- Job: holds a drone's battery door shut. A finger press frees it, and the door catches again when pushed shut.
- Datum: axis of the upright guide bore; y rearward, z up from the roof's outside.
- Roof: 2.2 mm thick, with an opening 34.8 mm wide from y = -10.4 to the tail's edge. The rear wall's inside is at about y = 11, and stands only beyond 17.6 mm each side of centre.
- Guide bore: 6.3 mm, from z = -32 to -13.7, with a deck closing its foot.
- Spring round the guide: 11.5 mm outside, upper end at z = -10. It pushes up with 7 N at rest and 11 N when pressed.
- Door's catch plate: y = 18 to 19.5, with a window 16 mm wide from z = -15 to -7.4. The latch holds behind the window's upper edge. The door swings on a pin that lies across the drone at y = 12, z = -160.
- Press: 3.5 mm.
- Outdoors, in rain. 600 a year.

Button, stem and hook point three ways, and 600 a year don't repay a mould with slides. I print the latch in one piece from PA12 powder.

- **Hook:** 14 mm wide, for the 16 mm window. Its barb stands 2.8 mm above the catch's edge, so a 3.5 mm press clears it by 0.7 mm. A 32 degree ramp lets the closing door push the latch down. The door swings on its low pin, so the catch's edge reaches the hook's tip at z = -8.04, lower than where it rests when shut. The ramp's foot therefore lies at z = -8.9, 0.86 mm below that edge, and leaves the tip 1.1 mm thick. A 26 degree ramp with its foot at -7.9 would miss the edge by 0.14 mm, and the door would butt against the blunt end.
- **Stem:** 6 mm in the 6.3 mm bore, guided over 14.8 mm at rest. It ends 3.5 mm above the deck, which stops the press.
- **Ledge:** 40 mm wide under the 34 mm button. It reaches 2.6 mm under the roof at each side and stops the latch against its spring. Its rear edge meets the tail's wall when the door pulls, so the stem doesn't take that pull alone.
- **Block under the button:** 14 × 12 mm, wide enough to seat the 11.5 mm spring.
- **Finger rib:** five small ridges give grip.

The part in CadQuery (millimetres):

```python
"""Latch."""

import math
import cadquery as cq

ARM_Z = 346                                     # arm axes, and the seam between hull and top shell
WALL = 2.2
TAIL_Y = 170
SPINE_LOW_Z = 395
LATCH_Y, LATCH_W, LATCH_TRAVEL = 146, 34, 3.5
DECK_T, DECK_GAP = 2, 30
UPPER_BOTTOM = ARM_Z + DECK_GAP / 2
UPPER_TOP = UPPER_BOTTOM + DECK_T
PANEL_T = 1.5
LATCH_STEM_Y = 156
LATCH_SEAT_Z = 385
LATCH_BITE = 2.8


def slab(x0, x1, y0, y1, z0, z1):
    return cq.Workplane("XY", origin=(x0, y0, z0)).box(x1 - x0, y1 - y0, z1 - z0, centered=False)


CATCH_Y = 174
CATCH_Z = LATCH_SEAT_Z + 2.6                    # the edge that the latch's barb stands behind


def make_latch():
    """Pressed down against its spring, its barb drops out of the door's catch.
    Drawn about the drone's origin: the brief's datum lies at x = 0, y = 156, z = 395."""
    under, barb = SPINE_LOW_Z - WALL, CATCH_Y + PANEL_T + 0.2
    plate = slab(-LATCH_W / 2, LATCH_W / 2, LATCH_Y, TAIL_Y - 0.8, under - 0.4, SPINE_LOW_Z).edges("|Z").fillet(1)
    pad = (
        cq.Workplane("XY", origin=(0, LATCH_Y + 9.5, SPINE_LOW_Z))
        .rect(20, 7)
        .extrude(2.2, taper=math.degrees(math.atan2(0.8, 2.2)))
    )
    ribs = (
        cq.Workplane("XY", origin=(0, LATCH_Y + 9.5, SPINE_LOW_Z + 2.2))
        .rarray(3, 1, 5, 1)
        .box(1.4, 4, 1.2)
    )
    stop = slab(-20, 20, LATCH_Y + 4, TAIL_Y - 3.5, under - 2, under)                   # stops under the roof, and hands the door's pull to the rear wall
    stem = slab(-7, 7, LATCH_STEM_Y - 6, LATCH_STEM_Y + 6, LATCH_SEAT_Z, under)
    ramp = [(barb + 7.5, CATCH_Z - 1.5), (barb + 0.7, CATCH_Z + LATCH_BITE)]            # its foot lies below the catch's edge, which swings in low
    hook = [(LATCH_STEM_Y, LATCH_SEAT_Z), (barb + 7.5, LATCH_SEAT_Z), *ramp, (barb, CATCH_Z + LATCH_BITE), (barb, CATCH_Z - 0.3), (LATCH_STEM_Y, CATCH_Z - 0.3)]
    catch = cq.Workplane("YZ").polyline(hook).close().extrude(7, both=True)
    peg = (
        cq.Workplane("XY", origin=(0, LATCH_STEM_Y, UPPER_TOP + LATCH_TRAVEL))
        .circle(6 / 2)
        .extrude(LATCH_SEAT_Z - UPPER_TOP - LATCH_TRAVEL)
    )
    return plate.union(pad).union(ribs).union(stop).union(stem).union(catch).union(peg)


result = make_latch()
```
